The foot of our pool cleaner needs a replaceable shoe that stands on the pool floor and lets water and grit in underneath. Heights are from the floor, radii from the foot's upright axis.

It goes on a rigid flange of radius 61, with one flat, at 58.5 to the front. The flange's underside is 10.5 mm up; its top falls from 13 mm at the neck, radius 53, to 12.2 mm at the rim. The housing of the cleaner's body leans forward at 45 degrees, and behind, its back cuts the neck off flat: 46.9 mm from the axis at 13 mm height, and nearer above. Inside, the flange is hollow, and a water duct on each side of the throat is open downward; the shoe must close both. A disc turns freely above, its flat hub reaching from radius 54 to 66 with the underside at 14.5 mm. The shoe must hold that hub up.

An 8 mm ball has to roll in from any side. For service, a cover 41.4 mm wide and 59.6 mm long, and the narrower hammer above it, come out through the middle, at 45 degrees toward the rear. If the inlet blocks, 0.3 bar over the 42 × 60 mm throat presses the shoe down with 75 N. The owner changes it by hand. It runs in chlorinated water over rough plaster; make 20,000 a year.

A shoe that rubs on plaster and comes off by hand should be elastic and tough, so it is TPU, injection moulded in one piece. No screw is needed: a lip of radius 57.5, which behind reaches in to 48 mm from the axis, closes over the 61 mm flange. The flange measures 383 mm round and the lip's edge 358 mm, so stretching it on takes about 7%. The flange's flat fits a matching flat inside, so the shoe cannot turn.

The sole is 1.5 mm thick under the flange, which leaves 9 mm of height for the 8 mm ball. Three slots on each side and two in front, each 18 mm wide, lead inward between treads; the rear is open over 43 mm. The slots widen toward the floor, which also gives draft. The corner blocks are cored out to avoid thick lumps.

The central opening is 91.5 × 43 mm, so the 41.4 mm cover passes at its slant, where its 59.6 mm length takes up 84 mm. Beside the opening, the sole closes the two ducts. The rim ends at 14.5 mm, where its flat top carries the turning hub.

The model, in CadQuery:

```python
"""Footpad. Stretched over the foot flange."""

import math
import cadquery as cq

AXIS_Z = 13                   # where the body's axis crosses the disc's
DRAFT = 1.5
SIDES = (-1, 1)
DISC_HUB_Z = 14.5
FLANGE_R, FLANGE_Z, FLANGE_T = 61, 10.5, 2.5
FLANGE_FLAT = 58.5            # clocks the footpad
NECK_R = 53
DECK_Z = 19.2
NECK_BACK = 33.2
PAD_R, PAD_LIP_R, PAD_BACK_LIP, PAD_SOLE_T, PAD_EDGE = 63.5, 57.5, 48, 1.5, 0.6
PAD_OPENING_X, PAD_OPENING_W = (-49.5, 42), 43                    # cover and hammer come out through it
PAD_SLOT_W, PAD_RIB_T, PAD_SIDE_SLOTS = 18, 6, 3
PAD_POCKET = [(38, 26.5), (50, 26.5), (38, 41.5)]                 # cores out each corner block


def slope(degrees):
    return math.tan(math.radians(degrees))


def upright(profile):
    """A ring about the Z axis from (radius, height) points."""
    return cq.Workplane("XZ").polyline(profile).close().revolve(360, (0, 0, 0), (0, 1, 0))


def foot_ring():
    top = FLANGE_Z + FLANGE_T
    ring = upright([(0, FLANGE_Z), (FLANGE_R, FLANGE_Z), (FLANGE_R, top - 0.8), (NECK_R, top), (NECK_R, DECK_Z - 0.2), (0, DECK_Z + 0.6)])
    reach = FLANGE_R + 10
    flat_end = FLANGE_FLAT - reach * slope(DRAFT)
    flats = (
        cq.Workplane("XY")
        .polyline([(-reach, -reach), (flat_end, -reach), (FLANGE_FLAT, 0), (flat_end, reach), (-reach, reach)])
        .close()
        .extrude(DECK_Z + 10)
    )
    back = lambda z: z - AXIS_Z - NECK_BACK * math.sqrt(2)
    housing = (                                         # behind, the housing's back runs down to the flange
        cq.Workplane("XZ", origin=(0, FLANGE_R, 0))
        .polyline([(back(top + 0.05), top + 0.05), (back(DECK_Z + 6), DECK_Z + 6), (-70, DECK_Z + 6), (-70, top + 0.05)])
        .close()
        .offset2D(FLANGE_R * slope(0.6), "intersection")
        .extrude(FLANGE_R, taper=0.6)
        .mirror("XZ", union=True)
    )
    return ring.intersect(flats).cut(housing)


sole = FLANGE_Z - PAD_SOLE_T
pitch = PAD_SLOT_W + PAD_RIB_T

pad = upright([(0, FLANGE_Z), (0, 0), (PAD_R - 3.5, 0), (PAD_R - 0.1, sole), (PAD_R, DISC_HUB_Z - PAD_EDGE),
               (PAD_R - PAD_EDGE, DISC_HUB_Z), (PAD_LIP_R, DISC_HUB_Z), (PAD_LIP_R, FLANGE_Z)])

# the lip is wider behind the body
lip_r = PAD_LIP_R + 1
lip_y = math.sqrt(lip_r**2 - PAD_BACK_LIP**2)
back_lip = (
    cq.Workplane("XY", origin=(0, 0, FLANGE_Z))
    .moveTo(-PAD_BACK_LIP, lip_y)
    .threePointArc((-lip_r, 0), (-PAD_BACK_LIP, -lip_y))
    .close()
    .extrude(DISC_HUB_Z - FLANGE_Z)
)
pad = pad.union(back_lip).cut(foot_ring())

# cores under the sole, drawn at their wide lower end
depth = sole + 1
grow = depth * slope(3)
opening_l = 2 * PAD_R + PAD_OPENING_X[1]
cores = (
    cq.Workplane("XY", origin=(0, 0, -1))
    .rarray(pitch, 1, PAD_SIDE_SLOTS, 1)
    .rect(PAD_SLOT_W + 2 * grow, 2 * PAD_R + 4 + 2 * grow)
    .extrude(depth, taper=3)
    .moveTo(PAD_OPENING_X[1] + 1 - opening_l / 2, 0)
    .rect(opening_l + 2 * grow, PAD_OPENING_W + 0.4 + 2 * grow)
    .extrude(depth, taper=3)
    .pushPoints([(PAD_R - 10, side * pitch / 2) for side in SIDES])
    .rect(30 + 2 * grow, PAD_SLOT_W + 2 * grow)
    .extrude(depth, taper=3)
)
for way in SIDES:
    for side in SIDES:
        cores = (
            cores.polyline([(way * x, side * y) for x, y in PAD_POCKET[::way * side]])
            .close()
            .offset2D(grow, "intersection")
            .extrude(depth, taper=3)
        )

opening = (
    cq.Workplane("XY", origin=(sum(PAD_OPENING_X) / 2, 0, sole))
    .rect(PAD_OPENING_X[1] - PAD_OPENING_X[0], PAD_OPENING_W)
    .extrude(PAD_SOLE_T)
    .edges("|Z")
    .fillet(3)
)

result = pad.cut(cores).cut(opening)
```
